Three arms carry a steel tube sideways from a loader to the cutting line. Design the sliding beam of one arm; 180 are needed a year.

Arm fully out; distances from the cutting line, heights from the floor.

- Two guide blocks on one side face, centred at 1,560 and 2,020, height 925. Each has four M8 threads, 45 along by 57 up.
- A 12 mm nose plate carries the tube's cradle. It lies on the same face, ends at 820 and spans heights 865 to 985 there.
- Stroke 850 backward; a chain drive then limits the rear end to 2,240.
- Motor leads of 8 and 6 mm must run protected from the rear end to the front.
- Load: 500 N at the cutting line; 750 N if only two arms carry. Sag from this part below 3 mm.

The beam reaches far past its first guide block, so height matters more than width. I choose S235 hollow section, 60 x 140 x 4, sawn to 1,425 mm: from 720, where the nose plate overlaps it by 100, to 2,145, clear of the chain drive.

With 750 N at the cutting line, the moment at the first block is 1,170 N m and the stress 1,170,000 / 48,500 = 24 N/mm², with the rounded corners and the screw holes taken off. The sag is FL²(L + 460)/3EI = 1.6 mm, with L = 1,560.

The motor leads run inside the section, so they need no duct.

Eight 9 mm holes in one side wall take the M8 screws of the guide blocks. Opposite each is a 15 mm hole, through which screw and key pass. The heads then bear on the inner wall, and the outside stays flat on the blocks.

The part in CadQuery (millimetres):

```python
"""Transfer arm. The origin is the middle of its front end, 720 from the cutting line and 925 above the floor;
y runs backward, z up, and the guide blocks sit on the +x face."""

import cadquery as cq


def pair(half, middle=0):
    return middle - half, middle + half


def less(values, base):
    """These coordinates, measured from a piece's own origin."""
    return [v - base for v in values]


CLEAR = {8: 9}
HG25 = {"across": 57, "along": 45}
ARM = (60, 140, 4)
ARM_Y = (720, 2145)
ARM_BLOCK_Y = (1560, 2020)


def hollow_section(section, length):
    width, height, wall = section
    outer = cq.Workplane("XZ").rect(width, height).extrude(-length).edges("|Y").fillet(2 * wall)
    inner = (
        cq.Workplane("XZ")
        .rect(width - 2 * wall, height - 2 * wall)
        .extrude(-length)
        .edges("|Y")
        .fillet(wall)
    )
    return outer.cut(inner)


def around(centres, pitch):
    """The two bolt lines of each block."""
    return [v for centre in centres for v in pair(pitch / 2, centre)]


def make_transfer_arm():
    width, _, wall = ARM
    bolts = [
        (y, z)
        for y in less(around(ARM_BLOCK_Y, HG25["along"]), ARM_Y[0])
        for z in pair(HG25["across"] / 2)
    ]
    bolt_holes = (
        cq.Workplane("YZ", origin=(width / 2, 0, 0))
        .pushPoints(bolts)
        .circle(CLEAR[8] / 2)
        .extrude(-wall)
    )
    driver_holes = (
        cq.Workplane("YZ", origin=(-width / 2, 0, 0))
        .pushPoints(bolts)
        .circle(15 / 2)  # for the driver
        .extrude(wall)
    )
    return hollow_section(ARM, ARM_Y[1] - ARM_Y[0]).cut(bolt_holes).cut(driver_holes)


result = make_transfer_arm()
```
